The operator opens and shuts a waste valve by a quarter turn, often with wet gloves; this part is what the hand turns, and it also sets the two end positions. Heights run from the front panel. The valve's body is 18 mm across and ends at 14.5 mm. Its 6 mm spindle ends at 26 mm and has a flat, 2.5 mm from the axis, facing down from 17 mm upward. A fixed steel pin of 3 mm stands 6.5 mm from the axis, at nine o'clock, and ends at 18 mm. The flat faces down when the valve is shut, and the valve opens anticlockwise by 90°. Hands may apply 2 N m. Neighbouring fittings limit the diameter to 45 mm. Water, gel slurry and acetone drip on it. 200 a year are needed.

Turned acetal stands up to water and acetone, and machines cleanly from bar. The knob is 27 mm across and 16 mm tall, with eight shallow flutes for wet fingers. It starts at 15 mm, which is 0.5 mm clear of the body.

A blind 6 mm bore takes the spindle and leaves a closed front of 4 mm. An M3 cross hole at 21 mm height lets a set screw press on the spindle's flat, so the knob goes on in one position only. The hole comes out between two flutes.

The end stops are cut into the underside as a curved slot, 3.5 mm wide and deep, on the pin's 6.5 mm radius. Its length lets the 3 mm pin travel exactly 90°. At 2 N m the pin pushes with 2000 / 6.5 = 308 N on about 3 × 3 mm of the slot's end, or 34 MPa, which acetal bears. The pin clears the slot's roof by 0.5 mm.

CAD program (CadQuery, mm):

```python
"""Valve knob."""

import math
import cadquery as cq

KNOB_D = 27
FLUTE_D = 6
FLUTE_DEPTH = 0.8
FLUTE_R = (KNOB_D + FLUTE_D) / 2 - FLUTE_DEPTH
VALVE_KNOB_Z = (15, 31)
VALVE_FLUTES = 8
VALVE_TURN = 90
STEM_D = 6
STEM_END = 26
KNOB_SCREW_Z = 21
STOP_PIN_D = 3
STOP_R = 6.5
STOP_SLOT_W = 3.5
STOP_SLOT_H = 3.5


def at_z(z):
    """Workplane with coordinates x, y; it faces +z."""
    return cq.Workplane("XY", origin=(0, 0, z))


def polar(radius, angle):
    a = math.radians(angle)
    return (radius * math.cos(a), radius * math.sin(a))


def stop_slot(z):
    """The knob's slot; the body's stop pin meets its ends when the valve is shut and open."""
    play = math.degrees((STOP_SLOT_W - STOP_PIN_D) / 2 / STOP_R)
    start, end = 180 - VALVE_TURN + play, 180 - play
    middle = (start + end) / 2
    inner, outer = STOP_R - STOP_SLOT_W / 2, STOP_R + STOP_SLOT_W / 2
    return (
        at_z(z)
        .moveTo(*polar(outer, start))
        .threePointArc(polar(outer, middle), polar(outer, end))
        .tangentArcPoint(polar(inner, end), relative=False)
        .threePointArc(polar(inner, middle), polar(inner, start))
        .tangentArcPoint(polar(outer, start), relative=False)
        .close()
        .extrude(STOP_SLOT_H)
    )


z0, z1 = VALVE_KNOB_Z
stem_bore = at_z(z0).circle(STEM_D / 2).extrude(STEM_END + 1 - z0)
flutes = (
    at_z(z0)
    .polarArray(FLUTE_R, 180 / VALVE_FLUTES, 360, VALVE_FLUTES)
    .circle(FLUTE_D / 2)
    .extrude(z1 - z0)
)
screw_hole = cq.Workplane("XZ").center(0, KNOB_SCREW_Z).circle(3 / 2).extrude(KNOB_D / 2)  # M3

knob = (
    at_z(z0)
    .circle(KNOB_D / 2)
    .extrude(z1 - z0)
    .faces("<Z").edges().chamfer(0.5)
    .faces(">Z").edges().chamfer(1)
    .cut(stem_bore)
    .faces("<Z").edges(cq.selectors.RadiusNthSelector(0)).chamfer(0.3)
    .cut(flutes)
    .cut(stop_slot(z0))
    .cut(screw_hole)
)

result = knob
```
